The main beam of a take-out robot is a rectangular steel tube. This part closes for good its far end, which rests on a post.

- Tube: 254 mm wide, 152.4 mm high, wall 6.35 mm, outside corner radius 12.7 mm, sawn square. Datum: centre of the sawn end.
- It must keep dirt out and keep the tube's end from going out of square. A carriage runs on top, its nearest guide blocks centred 87 mm from the end. With its arm out it presses one rail down with up to 4.1 kN and lifts the other with 3.3 kN.
- Nothing may stand out past the tube's sides, where hands and slings pass.
- The tube is vented elsewhere, and no cable passes through this end: those from the post come in through the tube's floor, 40 mm short of it.
- It is painted together with the beam, indoors, in a moulding hall.
- 200 a year.

The tube is weldable mild steel and the closure is permanent, so I use S235 plate and weld it on. The outline is the tube's, 4 mm smaller all round: 246 × 144.4 mm with 8.7 mm corners. It closes the tube, and nothing stands out past the sides to catch a hand or sling.

The 4 mm are the weld's seat. The edge of a full-size plate would be flush with the tube's sides, so the bead would stand out past them, and little of it would be left if it were ground flush. The smaller plate still laps the 6.35 mm wall by 2.35 mm, and a fillet weld of 3 mm leg, run all round, sits on the step inside the tube's outline.

4.76 mm plate is enough. Even if the full 4.1 kN went through it as shear, the stress would be 4,100 / (4.76 × 144.4) = 6.0 MPa. As a flat diaphragm it holds the four walls square.

There are no holes, since air and cables go elsewhere. Laser cutting gives the outline with its radii in one pass and needs no tool. Tumbling takes off the sharp edges before welding and painting.

The part in build123d (millimetres):

```python
"""End plate."""

from build123d import *

X, Y, Z = Vector(1, 0, 0), Vector(0, 1, 0), Vector(0, 0, 1)
BRACKET = 4.76
BEAM_W = 254
BEAM_H = 152.4
TUBE_R = 12.7
WELD_STEP = 4  # the plate is so much smaller all round: the fillet weld sits inside the tube's outline


def outline(*points, r=0):
    """A flat outline through the points, with rounded corners."""
    with BuildSketch() as sketch:
        Polygon(*points, align=None)
        if r:
            fillet(sketch.vertices(), r)
    return sketch.sketch


def oblong(x0, x1, y0, y1, r=0):
    return outline((x0, y0), (x1, y0), (x1, y1), (x0, y1), r=r)


def along(axis, sketch, start, end, mode=Mode.ADD):
    """Extrudes a sketch that is drawn in (y, z) along X, in (x, z) along Y, or in (x, y) along Z."""
    plane = Plane.YZ if axis is X else Plane.XZ if axis is Y else Plane.XY
    extrude(Pos(axis * start) * plane.location * sketch, end - start, dir=axis, mode=mode)


with BuildPart() as plate:
    w, h = BEAM_W - 2 * WELD_STEP, BEAM_H - 2 * WELD_STEP
    along(Z, oblong(-w / 2, w / 2, -h / 2, h / 2, TUBE_R - WELD_STEP), 0, BRACKET)

result = plate.part
```
